This cover closes the palm side of a prosthetic hand over a circuit board; the frame behind it carries the structural loads. Measure from the hand's middle and the lower edge of the joint with the frame: x toward the little finger, y out of the palm, z toward the fingers.

The cover continues the frame's outside, about 65 to 80 mm wide, standing 23 mm out below and 10 mm at the knuckles. On the little finger's side, above z 14, the frame's skin beside the cover is cut back by 0.7 mm, and the frame's heel is cut flat at y 22.8. Four M2 threads in the frame start at y 4.2, at (x, z) (−16, 52), (22, 51), (−27.5, 23) and (30, 22). Plugs and leads reach y 16 near x 11 to 21, z 4. Frame walls rise past the joint to z 14 on the thumb's side, as far in as x −14.7, and to z 16 on the other, as far out as y 8.2. Outside y 14.8 the thumb's wall has a flange that reaches over the board to x −7; its top slopes from z 14 down to z 8. From x −23.5 to −14.7 a rib of the frame runs on toward the fingers inside the cover, up to y 12.2 at z 15 and y 6.8 at z 43.6. Above z 43.6 the frame fills the cover to 0.2 mm from its inside, with 7 mm holes down to the upper two threads. A 34 × 30 × 1 mm grip pad sits at (6, 13.9, 27), sloped 15.5°. A flat service lead leaves at x −4, z 2.4. Fifty are needed a year, for dry use.

The cover has to follow a sculpted palm, clear the plugs and take a grip pad, but carries only the pressure of a held object. At fifty a year a PETG print needs no tool. It is printed standing on its rim, with support inside.

The wall is 2 mm, offset from the same outside form as the frame, so the surfaces run on across the joint where the frame keeps that form. Where the frame is cut back, the cover is cut with it; otherwise it would stand 0.7 mm proud on the little finger's side and about 0.5 mm at the middle of the heel. The side's cut leaves 1.3 mm of wall and ends in a bevel before the palm's front. The heel's flat, at y 22.8 like the frame's, leaves 1.4 mm. A 0.2 mm gap lets the printed edges meet without fouling, also where the frame's walls rise into the cover.

At each screw a 6.4 mm column comes down inside to meet the frame, so tightening a screw doesn't bend the wall. The screw hole is 2.3 mm, and a 4.3 mm counterbore leaves 2 mm under the head.

The pad lies in a flat recess of 34.4 × 30.4 mm, with 2 mm of plastic kept behind it. On the little finger's side the palm curves away below the recess's floor, which would leave the pad's last 4 mm up to 0.7 mm off the wall, where they could be peeled up. So the wall under that end is built up to the floor, and the whole pad lies on plastic. No rim guards the pad there, so it is glued right out to its edge. A 6 mm notch in the lower edge lets the service lead out.

CAD program (build123d, mm):

```python
"""Palm shell. The brief's zero lies at x 0, y 2.8, z 104 here."""

import functools
import math
from bisect import bisect
from itertools import accumulate
from build123d import *

FINGERS = {"index": ((-28.2, -1.5, 180), 5.5, -7, -4.5, "medium", 15.5), "middle": ((-7.8, -6.2, 181.5), 7.5, -3, -2, "long", 14.5),
           "ring": ((12.7, -7.1, 180.5), 7.5, 1, -0.5, "medium", 10), "little": ((33.4, -4.7, 177), 6.5, 5.5, 2, "short", 6)}
SWIVEL_AT, SWIVEL_ANGLE = (-32, 16.1, 91), 26
THUMB_OUT = 28.5
THUMB_UP = 33.5
THUMB_LEAN = 30
THUMB_TILT = 8
WRIST_Z = 61
WRIST_PLATE = 8.5
PALM_ROWS = ((WRIST_Z, -22, 22, -22, 22, 2), (72, -22, 25, -22, 22.5, 2), (80, -23.5, 29, -22, 24.5, 2.2), (90, -27, 32.8, -22, 27, 2.5), (102, -30.5, 34.6, -21, 26.5, 2.7),
             (118, -34, 36, -20, 21.5, 3), (135, -36.5, 37.7, -20, 16.5, 3.2), (152, -38, 40, -21, 14.5, 3.4), (176, -39, 42, -22, 13, 3.4))  # z, x from, x to, back, palm, fullness
PALM_WALL = 2
SEAM_Y = 2.8
SEAM_Z = 104
SEAM_GAP = 0.2
BULKHEAD_Z = (82, 100)
POST_Y = 7
POST_D = 6.4
RIB_X = (-23.5, -14.7)
STEP_Y = 11
STEP_Z = 120
LEDGE_Z, LEDGE_DEPTH, HEEL_FLAT = 118, 0.7, 25.6  # where the frame's outside is cut back: above a ledge on the little finger's side, and flat at the heel
FLANGE_X, FLANGE_Y, FLANGE_Z = -7, 17.6, 112  # the thumb's cheek has a flange that reaches over the board
TOP_Z = -9.4
NOTCH_Z = (55, 116)
SHELL_SCREWS = ((-16, 156), (22, 155), (-27.5, 127), (30, 126))
PAD_PLANE = ((6, 16.7, 131), 15.5)
PAD_SIZE = (34, 30, 8)
SERVICE_PADS = (-4, 106.4)


def section(z, x0, x1, y0, y1, n):
    """A full oval at height z. n: 2 is an ellipse, 4 is nearly square."""
    edges = []
    for side in (1, -1):
        turns = [k * math.pi / 400 for k in range(401)]
        fine = [Vector((x0 + x1) / 2 + side * (x1 - x0) / 2 * (math.sin(t) ** (2 / n) if 0 < k < 400 else 0),
                       (y0 + y1) / 2 + (y1 - y0) / 2 * math.copysign(abs(math.cos(t)) ** (2 / n), math.cos(t)), z) for k, t in enumerate(turns)]
        run = [0, *accumulate((b - a).length for a, b in zip(fine, fine[1:]))]
        spots = [(bisect(run, s := run[-1] * k / 12) - 1, s) for k in range(1, 12)]
        points = [fine[0], *(fine[i] + (fine[i + 1] - fine[i]) * ((s - run[i]) / (run[i + 1] - run[i])) for i, s in spots), fine[-1]]
        edges.append(Edge.make_spline(points, [Vector(way * side * run[-1] / 12, 0, 0) for way in (1, -1)], parameters=list(range(13)), scale=False))
    return Wire(edges)


@functools.cache
def body(rows, count=14):
    """A smooth solid along z through rows (z, x0, x1, y0, y1, n), lofted at even steps so that it doesn't bulge."""
    steps = [math.hypot(b[0] - a[0], max(abs(v - u) for u, v in zip(a[1:5], b[1:5]))) for a, b in zip(rows, rows[1:])]
    rates = [[(v - u) / h for u, v in zip(a, b)] for a, b, h in zip(rows, rows[1:], steps)]
    slopes = [rates[0], *([2 * p * q / (p + q) if p * q > 0 else 0 for p, q in zip(a, b)] for a, b in zip(rates, rates[1:])), rates[-1]]
    wires = []
    for i in range(count):
        s, k = i * sum(steps) / (count - 1), 0
        while k < len(steps) - 1 and s > steps[k]:
            s, k = s - steps[k], k + 1
        t, h = s / steps[k], steps[k]
        wires.append(section(*((1 + 2 * t) * (1 - t) ** 2 * a + t * (1 - t) ** 2 * h * p + t * t * (3 - 2 * t) * b + t * t * (t - 1) * h * q
                               for a, b, p, q in zip(rows[k], rows[k + 1], slopes[k], slopes[k + 1]))))
    return Solid.make_loft(wires)


def box(x, y, z):
    """A block between two values on each axis."""
    return Solid.make_box(x[1] - x[0], y[1] - y[0], z[1] - z[0], Plane((x[0], y[0], z[0])))


def rod(d, start, end):
    way = Vector(end) - Vector(start)
    return Solid.make_cylinder(d / 2, way.length, Plane(start, z_dir=way))


def both(size):
    return -size / 2, size / 2


SWIVEL = Pos(SWIVEL_AT) * Rot(0, 0, -SWIVEL_ANGLE)
SWIVEL_DRIVE = Rot(0, -90, 0)
THUMB_DRIVE = Rot(-THUMB_TILT, 0, 0) * Pos(-THUMB_OUT, 0, THUMB_UP) * Rot(0, -THUMB_LEAN, 0) * Rot(0, 0, -90)
DRIVE = {**{n: Pos(at) * Rot(lean, fan, twist) for n, (at, lean, fan, twist, *_) in FINGERS.items()}, "thumb": SWIVEL * THUMB_DRIVE, "swivel": Pos(SWIVEL_AT) * SWIVEL_DRIVE}


def palm_room(wall):
    """The inside of the palm, from the wrist plate up."""
    rows = [(z, x0 + wall, x1 - wall, y0 + wall, y1 - wall, n) for z, x0, x1, y0, y1, n in PALM_ROWS]
    return body(((WRIST_Z + WRIST_PLATE, *rows[0][1:]), *rows[1:-1], (rows[-1][0] + 1, *rows[-1][1:])), 16)


def knuckle_line():
    """All that lies above the palm's top edge, which steps from knuckle to knuckle."""
    return [DRIVE[n] * box((-20 if n == "index" else -11.5, 20 if n == "little" else 11.5), (-40, 40), (TOP_Z, 30)) for n in FINGERS]


def flange(more=0.0):
    top = NOTCH_Z[1] + PALM_WALL + more
    with BuildPart() as part:
        with BuildSketch(Plane.XZ.offset(more - FLANGE_Y)):
            Polygon((RIB_X[0], BULKHEAD_Z[1] - 1), (FLANGE_X + more, BULKHEAD_Z[1] - 1), (FLANGE_X + more, FLANGE_Z + more), (RIB_X[1] + more, top), (RIB_X[0], top), align=None)
        extrude(amount=20, dir=(0, 1, 0))
    return part.part


def cheeks(more=0.0):
    """Where the frame's walls rise past the seam, on each side of the board."""
    return [box((-60, RIB_X[1] + more), (-40, 40), (SEAM_Z - 1, NOTCH_Z[1] + PALM_WALL + more)), flange(more), box((0, 60), (-40, STEP_Y + more), (SEAM_Z - 1, STEP_Z + more))]


PAD = Pos(PAD_PLANE[0]) * Rot(PAD_PLANE[1] - 90, 0, 0)

with BuildPart() as hollow:
    add(palm_room(PALM_WALL))
    add(PAD * box(both(90), both(PAD_SIZE[1] + 4), (-PALM_WALL, 10)), mode=Mode.SUBTRACT)
    add([rod(POST_D, (x, POST_Y, z), (x, 30, z)) for x, z in SHELL_SCREWS], mode=Mode.SUBTRACT)
with BuildPart() as side_skin:  # the skin that would stand proud of the frame; its sloping inner side leaves a bevel on the cover
    with BuildSketch(Plane.XZ):
        Polygon((33, LEDGE_Z), (60, LEDGE_Z), (60, 175), (38, 175), align=None)
    extrude(amount=40, both=True)
    add(palm_room(LEDGE_DEPTH), mode=Mode.SUBTRACT)
with BuildPart() as part:
    add(body(PALM_ROWS, 16))
    add(box((-60, 60), (SEAM_Y + SEAM_GAP, HEEL_FLAT), (SEAM_Z + SEAM_GAP, 200)), mode=Mode.INTERSECT)
    add(hollow.part, mode=Mode.SUBTRACT)
    add(knuckle_line(), mode=Mode.SUBTRACT)
    add(cheeks(SEAM_GAP), mode=Mode.SUBTRACT)
    add(side_skin.part, mode=Mode.SUBTRACT)
    with BuildSketch(Plane(PAD).offset(-1.5)):  # builds the wall up to the recess's floor where the palm curves away under the pad
        RectangleRounded(PAD_SIZE[0] + 1, PAD_SIZE[1] + 1, PAD_SIZE[2] + 0.5)
    extrude(amount=1.5)
    with BuildSketch(Plane(PAD)):
        RectangleRounded(PAD_SIZE[0] + 0.4, PAD_SIZE[1] + 0.4, PAD_SIZE[2] + 0.2)
    extrude(amount=10, mode=Mode.SUBTRACT)
    for x, z in SHELL_SCREWS:
        add([rod(2.3, (x, 0, z), (x, 30, z)), rod(4.3, (x, POST_Y + 2, z), (x, 30, z))], mode=Mode.SUBTRACT)
    add(box((SERVICE_PADS[0] - 3, SERVICE_PADS[0] + 3), (15, 30), (SEAM_Z, SERVICE_PADS[1] + 1.2)), mode=Mode.SUBTRACT)  # the service ribbon leaves here

result = part.part
```
